A servo turns the drive wheel of a driverless truck through an open gear pair. This part is the small gear on the servo's shaft.

- Mating gear: 85 teeth, module 3, pressure angle 20°, 30 wide, in medium-carbon steel. The centres are 153 apart.
- Total backlash is to be 0.3, of which the large gear's teeth give 0.15.
- Servo shaft: 20 in diameter, with a shoulder of 25 at the upper end of the seat and an M6 thread in its lower end. The seat ends 29.5 below the shoulder.
- The shaft has a parallel key 6 wide and 25 long, which stands up to 12.5 from the axis.
- The large gear needs up to 380 N m, in both directions, at 60° a second.
- The pair is greased and runs under a cover.
- 60 are needed a year.

The centre distance settles the teeth: 2 x 153 / 3 - 85 = 17. That is also about the fewest that a 20° hob cuts without undercutting them.

The peak torque puts 380 / 0.1275 = 2,980 N on a tooth. Over a face of 30 the root bears about 2,980 / (30 x 3 x 0.3) = 110 MPa. Each pinion tooth meets the load five times as often as a tooth of the large gear, so it gets the stronger steel, 42CrMo4.

The blank is turned and parted off, then hobbed with teeth 0.15 thin for its share of the backlash. The keyway is broached to 12.8 from the axis, which clears the key by 0.3 and leaves 8.6 between its corners and the tooth roots. A 0.6 chamfer at the upper end of the bore clears the corner at the shaft's shoulder. At 30 long, the gear stands 0.5 past the seat, so a washer and end screw clamp it. Blackening protects it.

The part in FreeCAD (millimetres):

```python
"""Steering pinion."""

import math
import FreeCAD as App
import Part
from FreeCAD import Vector

MODULE = 3
PINION_TEETH = 17
GEAR_W = 30
BACKLASH = 0.15
SERVO_SHAFT = 20
KEY_W, KEYWAY_R = 6, 12.8  # parallel keys DIN 6885 in shafts of 20
Z = Vector(0, 0, 1)


def polar(radius, angle):
    return Vector(radius * math.cos(math.radians(angle)), radius * math.sin(math.radians(angle)), 0)


def spin(points):
    """Revolves a half section of (radius, z) points about z."""
    section = [Vector(r, 0, z) for r, z in points]
    return Part.Face(Part.makePolygon(section + section[:1])).revolve(Vector(0, 0, 0), Z, 360)


def block(x0, x1, y0, y1, z0, z1):
    """A box between the given limits."""
    return Part.makeBox(x1 - x0, y1 - y0, z1 - z0, Vector(x0, y0, z0))


def gear_outline(teeth):
    """Involute teeth at 20 degrees, the first one on +x."""
    pitch = MODULE * teeth / 2
    base, root, tip = pitch * math.cos(math.radians(20)), pitch - 1.25 * MODULE, pitch + MODULE
    involute = lambda r: math.degrees(math.tan(a := math.acos(min(base / r, 1))) - a)
    half = lambda r: math.degrees((math.pi * MODULE / 2 - BACKLASH) / (2 * pitch)) + involute(pitch) - involute(r)
    start = max(base, root)
    radii = (start, (start + tip) / 2, tip)
    edges = []
    for k in range(teeth):
        at, step = 360 * k / teeth, 360 / teeth
        rising = [polar(r, at - half(r)) for r in radii]
        falling = [polar(r, at + half(r)) for r in reversed(radii)]
        root_in, root_out = polar(root, at - half(start)), polar(root, at + half(start))
        if start > root:
            edges.append(Part.makeLine(root_in, rising[0]))
        edges.append(Part.Arc(*rising).toShape())
        edges.append(Part.makeLine(rising[-1], falling[0]))
        edges.append(Part.Arc(*falling).toShape())
        if start > root:
            edges.append(Part.makeLine(falling[-1], root_out))
        edges.append(Part.makeLine(root_out, polar(root, at + step - half(start))))
    return Part.Face(Part.Wire(edges))


pinion = gear_outline(PINION_TEETH).extrude(Z * GEAR_W)
pinion = pinion.cut(spin([(0, 0), (SERVO_SHAFT / 2, 0), (SERVO_SHAFT / 2, GEAR_W - 0.6), (SERVO_SHAFT / 2 + 0.6, GEAR_W), (0, GEAR_W)]))
pinion = pinion.cut(block(0, KEYWAY_R, -KEY_W / 2, KEY_W / 2, 0, GEAR_W))

result = pinion.removeSplitter()
Part.show(result)
```
